Design the rotating top of a drone's outrunner motor. It joins magnet ring, shaft and propeller, and should also pull cooling air up through the coils; the inlet is a 2 mm gap below the magnet ring. Half the motors turn left, half right, with one part for both.

Heights are from the propeller's seat, down negative:
- Propeller: 40 mm disc, four M4 screws on a 30 mm circle reaching to -6. A 20 mm shaft head also sits on the seat.
- Shaft: 12.005 mm, to be pressed in.
- Magnet ring: bore 85.8, outside 88, top edge at -6, bonded. Magnets line its bore from -11 down.
- Upper bearing: inner ring's face at -9, 17 mm across.
- Standing parts below: bearing tube, 34 mm outside and 24.5 mm bore, up to -7; coils from 60 to 76 mm diameter, up to -7.5.

Thrust is 147 N upward, torque 4.8 N m, speed 4800 rpm. Rain gets in. 720 a year.

Everything that must run true is round and on one axis, so the bell is turned from a 6061 slug. The bore is 11.975 mm, a 0.03 mm press on the shaft. A 16.5 mm boss reaches down to the bearing and touches only its inner ring. A spigot of 85.74 mm, 3 mm deep, centres the magnet ring for bonding.

The solid middle, 40 mm across and 6.5 mm thick, gives the four propeller screws their 6 mm of thread. Torque therefore goes from ring to propeller without passing through the shaft.

Outside the hub the underside is milled into eight channels, which leave a 2 mm top and eight 3 mm vanes. The vanes are radial, so they pump the same in either direction. Two slits, 1.2 mm wide, are turned into the rim just deep enough to break into the channels and let the air out sideways; the closed top keeps rain off.

The underside stays 0.5 mm above the bearing tube and 1 mm above the coils. The bell is anodised.

The model, in build123d:

```python
"""Motor bell. The propeller's seat lies at z = 48."""

import math
from build123d import *

LEAD_IN = 0.4  # chamfer at the mouth of a close fit
POD_D = 88
SHAFT_D = 12
JOURNAL_D = SHAFT_D + 0.005
RING_BORE = 85.8
BELL_Z = 42
BELL_TOP = 48
BELL_SPIGOT = 3
BELL_HUB_D, BELL_WEB, BELL_SLITS, BELL_SLIT_W = 40, 2, (43.2, 45.4), 1.2
VANES, VANE_T, VANE_BLEND = 8, 3, 4.2
PROP_SCREW_R = 15
Z = (0, 0, 1)


def outline(points, plane=Plane.XY):
    """A closed polygon; a point's third number rounds that corner."""
    with BuildSketch(plane) as sketch:
        with BuildLine():
            Polyline(*[p[:2] for p in points], close=True)
        make_face()
        for point in points:
            if len(point) > 2:
                fillet(sketch.vertices().sort_by_distance(point[:2])[0], point[2])
    return sketch.sketch


def polar(radius, angles):
    return [(radius * math.cos(math.radians(a)), radius * math.sin(math.radians(a))) for a in angles]


PROP_SCREWS = polar(PROP_SCREW_R, range(45, 360, 90))
BELL_LOW, BELL_BORE, BELL_BOSS_D, BELL_RIM_D, BELL_SPIGOT_D = BELL_Z - BELL_SPIGOT, JOURNAL_D - 0.03, 16.5, 82, RING_BORE - 0.06
VANE_FOOT, BELL_SLIT_ROOT = BELL_Z - 0.5, BELL_RIM_D - 1.6


def fan_channels():
    with BuildSketch() as channels:
        Circle(BELL_RIM_D / 2)
        Circle(BELL_HUB_D / 2, mode=Mode.SUBTRACT)
        with PolarLocations(BELL_RIM_D / 4, VANES):
            Rectangle(BELL_RIM_D / 2 + 2, VANE_T, mode=Mode.SUBTRACT)
        fillet(channels.vertices(), VANE_BLEND)
    return channels.sketch


r = POD_D / 2
with BuildPart() as bell:
    revolve(outline([(BELL_BORE / 2, BELL_LOW), (BELL_BOSS_D / 2, BELL_LOW), (BELL_BOSS_D / 2, VANE_FOOT), (BELL_RIM_D / 2, VANE_FOOT), (BELL_RIM_D / 2, BELL_LOW),
                     (BELL_SPIGOT_D / 2 - LEAD_IN, BELL_LOW), (BELL_SPIGOT_D / 2, BELL_LOW + LEAD_IN), (BELL_SPIGOT_D / 2, BELL_Z), (r, BELL_Z), (r, BELL_TOP - 1), (r - 1, BELL_TOP),
                     (BELL_BORE / 2 + LEAD_IN, BELL_TOP), (BELL_BORE / 2, BELL_TOP - LEAD_IN)], Plane.XZ), Axis.Z)
    extrude(Pos(0, 0, VANE_FOOT) * fan_channels(), amount=BELL_TOP - BELL_WEB - VANE_FOOT, dir=Z, mode=Mode.SUBTRACT)
    for z in BELL_SLITS:
        with BuildSketch(Plane.XY.offset(z)):
            Circle(r + 1)
            Circle(BELL_SLIT_ROOT / 2, mode=Mode.SUBTRACT)
        extrude(amount=BELL_SLIT_W / 2, both=True, mode=Mode.SUBTRACT)
    with Locations(*PROP_SCREWS):
        Hole(4 / 2)

result = bell.part
```
